We need the toothed ring that a worm drives in a 30:1 gearbox. The worm is hardened steel with one right-hand start, module 4, 20 degree flanks, 30 mm pitch diameter and 38 mm outside. Its axis crosses 75 mm from the ring's, in the plane z = 0. It turns at 175 rpm in oil, and at worst the ring passes 474 Nm, which is 7.9 kN at the teeth. Life is 8,000 hours; leave 0.2 mm of backlash.

The ring sits on an iron hub: a ground seat of 90.08 mm from z = -14 to 6, then a flat face at z = 6 with six M8 threads on a 75 mm circle, then a 58 mm neck. It enters the case through a 134 mm opening, behind which the cast wall narrows to 131 mm at z = -14, and fixed walls stand at z = -29.5 and 30. We have no worm hob. Yearly need: 20,000.

Sliding under 7.9 kN against hardened steel calls for tin bronze, CuSn12. The ring is sand cast with chills all round the toothed zone, since a fine grain carries more flank pressure. Then it is turned and drilled.

It has 30 teeth, is 28 mm wide and 130 mm outside, and is throated to 128 mm so that it wraps round the worm. The flanks are the worm's own envelope and touch along lines, not at points. Without a hob they are milled, which is slow and will not do for the whole series. Before that starts, a hob must be made: the worm's form, but 40.4 mm outside and with a thread 0.2 mm thicker for the backlash. One tooth, 6.08 x 28 mm at the pitch line, would see 46 MPa in shear if it took everything.

The bore is 90 mm, a shrink fit of 0.08 mm; heating to 150 °C opens it by about 0.2 mm. About 9.8 mm of metal remains under the teeth. An 8 mm web with six 9 mm holes lies on the hub's face, so screws hold the ring when warmth eases the shrink.

The model, in CadQuery:

```python
"""Wheel rim."""

import cadquery as cq
from math import acos, atan2, cos, hypot, pi, radians, sin, sqrt, tan

CLEAR = {3: 3.4, 4: 4.5, 5: 5.5, 6: 6.6, 8: 9}
CENTRES = 75
WORM_MODULE, WHEEL_TEETH, WHEEL_WIDTH, WHEEL_TIP, WHEEL_BEVEL, WORM_BACKLASH = 4, 30, 28, 130, 3, 0.2
LEAD, WHEEL_PITCH = pi * WORM_MODULE, WORM_MODULE * WHEEL_TEETH
WORM_PITCH = 2 * CENTRES - WHEEL_PITCH
WORM_TIP = WORM_PITCH + 2 * WORM_MODULE
THROAT = WORM_PITCH / 2 - WORM_MODULE
FLANK_REACH, ROOT_ROUND = WORM_TIP / 2 + 0.2, 1  # the wheel's flanks end this far from the worm's axis, and the root is rounded below them
THROAT_HALF = sqrt(THROAT ** 2 - (CENTRES - WHEEL_TIP / 2) ** 2)
HUB_SEAT = 90
HUB_FACE = 6
RIM_BORE = 60
RIM_SCREWS = 75
EDGE = 0.5
RIM_SEAT = [
    (0, -WHEEL_WIDTH / 2 - 3),
    (HUB_SEAT / 2 + EDGE, -WHEEL_WIDTH / 2 - 3),
    (HUB_SEAT / 2 + EDGE, -WHEEL_WIDTH / 2),
    (HUB_SEAT / 2, -WHEEL_WIDTH / 2 + EDGE),
    (HUB_SEAT / 2, HUB_FACE),
    (RIM_BORE / 2 + EDGE, HUB_FACE),
    (RIM_BORE / 2, HUB_FACE + EDGE),
    (RIM_BORE / 2, WHEEL_WIDTH / 2 + 1),
    (0, WHEEL_WIDTH / 2 + 1),
]
RIM_EDGE = [(WHEEL_TIP / 2 - WHEEL_BEVEL, WHEEL_WIDTH / 2), (WHEEL_TIP / 2, WHEEL_WIDTH / 2 - WHEEL_BEVEL), (WHEEL_TIP / 2, THROAT_HALF)]


def turned(outline):
    return cq.Workplane("XZ").polyline(outline).close().revolve(360, (0, 0, 0), (0, 1, 0))


def worm_gap(r):
    """Width of the thread's groove at a radius."""
    return LEAD / 2 + 2 * (r - WORM_PITCH / 2) * tan(radians(20))


def flank_angle(r, z, side):
    """How far round the wheel the worm's thread reaches at (r, z), to one side, as it rolls through the mesh."""
    def reached(a):
        y = CENTRES - r * cos(a)
        x = side * (LEAD - worm_gap(hypot(y, z)) + WORM_BACKLASH) / 2 + LEAD * atan2(z, y) / (2 * pi)
        return a - (r * sin(a) - x) / (WHEEL_PITCH / 2)
    arc = acos(min(1, (CENTRES - sqrt(FLANK_REACH ** 2 - z * z)) / r))
    return side * max(side * reached(arc * k / 50) for k in range(-50, 51))


def tooth_space(z):
    """Section of one space of the worm wheel, on +x."""
    root, steps = CENTRES - sqrt(FLANK_REACH ** 2 - z * z), range(10)
    radii = [root + (WHEEL_TIP / 2 + 0.3 - root) * (k / steps[-1]) ** 2 for k in steps]

    def flank(side):
        angles = [flank_angle(r, z, side) for r in radii]
        return [cq.Vector(r * cos(a), r * sin(a), z) for r, a in zip(radii, angles)]

    def across(a, b, bulge):
        return cq.Edge.makeThreePointArc(a, (a + b) * 0.5 + cq.Vector(bulge, 0, 0), b)

    left, right = flank(-1), flank(1)
    return cq.Wire.assembleEdges([
        cq.Edge.makeSpline(left, parameters=list(steps)),
        across(left[-1], right[-1], 2),
        cq.Edge.makeSpline(right[::-1], parameters=list(steps)),
        across(right[0], left[0], -ROOT_ROUND),
    ])


def make_wheel_rim():
    """Throated round the worm, with flanks that are its envelope and bear along lines."""
    blank = turned([(0, WHEEL_WIDTH / 2), *RIM_EDGE, *[(r, -z) for r, z in RIM_EDGE[::-1]], (0, -WHEEL_WIDTH / 2)])
    blank = blank.cut(cq.Workplane(obj=cq.Solid.makeTorus(CENTRES, THROAT)))

    space = cq.Solid.makeLoft([tooth_space((WHEEL_WIDTH / 2 + 0.2) * k / 5) for k in range(-5, 6)])
    spaces = [
        space.moved(cq.Location(cq.Vector(0, 0, 0), cq.Vector(0, 0, 1), (k + 0.5) * 360 / WHEEL_TEETH))
        for k in range(WHEEL_TEETH)
    ]
    toothed = cq.Workplane(obj=blank.val().cut(*spaces))

    screws = cq.Workplane("XY").polarArray(RIM_SCREWS / 2, 30, 360, 6).circle(CLEAR[8] / 2).extrude(WHEEL_WIDTH)
    return toothed.cut(turned(RIM_SEAT)).cut(screws)


result = make_wheel_rim()
```
